The first tail link of our robot fish hangs too heavy in the water, and there is an unused gap between its two servo boxes. Please fill it with something that lifts at least 12 g.

Take the joint's upright axis as x = 0, and the top of the lower arm as z = 0. The box ahead has a round nose of 17 mm radius about that axis and turns 35 degrees each way. The next box is fixed to the link, with its flat front at x 28.5. The lower arm, on which the piece can stand, is about 17 mm wide there; the upper arm passes at z 57. Keep within 20 mm of the middle plane, clear of the shell. The space is flooded, down to 4 m, and the lift must not fade with depth. One per fish, 100 a year.

Between the turning nose and the fixed box there are 28.5 - 17 = 11.5 mm. A slab 10 mm thick, laid against the fixed box, keeps 1.5 mm from the nose at every angle, since the nose is round about the joint.

It stands 49 mm high on the lower arm, 8 mm short of the upper one, and is 30 mm wide. That makes 14.7 cm³, so in foam of about 0.1 g/cm³ it lifts 13 g after its own weight.

Soft foam would shrink at 4 m and lose lift just when the fish dives, so the sheet is a rigid closed-cell grade. It is cut flat with 2 mm corners and glued in place. Nothing loads it but its own lift, so it has no holes or screws.

The model, in CadQuery:

```python
"""Box float, drawn lying flat: x is its height, y its width, and z runs from the fixed box toward the turning nose.
The origin is the middle of the face against the fixed box, 28.5 mm behind the joint's axis and 24.5 mm above the lower arm."""

import cadquery as cq

BOX_FLOAT = (49, 30, 10)  # on the first lower arm, before the second servo box: high, wide, thick

slab = (
    cq.Workplane("XY")
    .box(*BOX_FLOAT, centered=(True, True, False))
    .edges("|Z")
    .fillet(2)
)

result = slab
```
